A one-way valve for nitrogen, four to a wafer pod, 120,000 a year. While the pod is purged it must open by itself at about 3 mbar; when the flow stops it must shut by itself, whether it stands upright or hangs.

It sits on a plastic web, 2 mm thick:
- one hole in the middle, 3.0 mm across, by which the valve is held;
- six gas holes, 2.6 mm across, on a radius of 3.9 mm round it;
- a wall round the web, with a radius of 6.7 mm at its foot.

Each valve passes 8.8 l/min. It is pushed in by hand from one side and must stay in place without another part. It meets clean nitrogen, pure water and 60 °C in drying, and must not shed particles or need grease.

At 3 mbar the gas has very little force to offer: about 0.03 N on the area under the skirt. The skirt must therefore be thin and soft, so I use a TPE of 35 Shore A, with a skirt 0.65 mm thick.

The skirt's radius is 6.1 mm. It covers the gas holes, which end at 5.2, and stays 0.6 mm clear of the wall. It is moulded as a shallow cone whose rim would stand 0.4 mm inside the web's face. Fitted, it is bent flat by that much and closes by its own spring in any position. The opening pressure is an estimate and has to be measured.

The stem has a 3 mm neck, as long as the web is thick, and a bulb of 3.8 mm that squeezes through the hole. A tapered tail leads it in. The mould parts at the top of the rim and is gated on the crown, both away from the sealing face.

CAD program (OpenSCAD, mm):

```openscad
// Umbrella valve.
// Of 35 Shore A. Its skirt is drawn free, 0.4 into the seat, and lifts at about 3 mbar.

$fn = 96;

skirt_r = 6.1;
skirt_t = 0.65;
skirt_rim = 0.6;

module umbrella_valve() {
    stem = [[0, -4], [1, -4], [1.9, -1.6], [1.9, -1], [1.5, -1], [1.5, 1], [2, 1]];
    skirt = [
        [2.1, 1.3],
        [skirt_r, skirt_rim],
        [skirt_r, skirt_rim + skirt_t],
        [2.1, 1.3 + skirt_t],
        [0, 1.3 + skirt_t]
    ];
    rotate_extrude()
        polygon(concat(stem, skirt));
}

umbrella_valve();
```
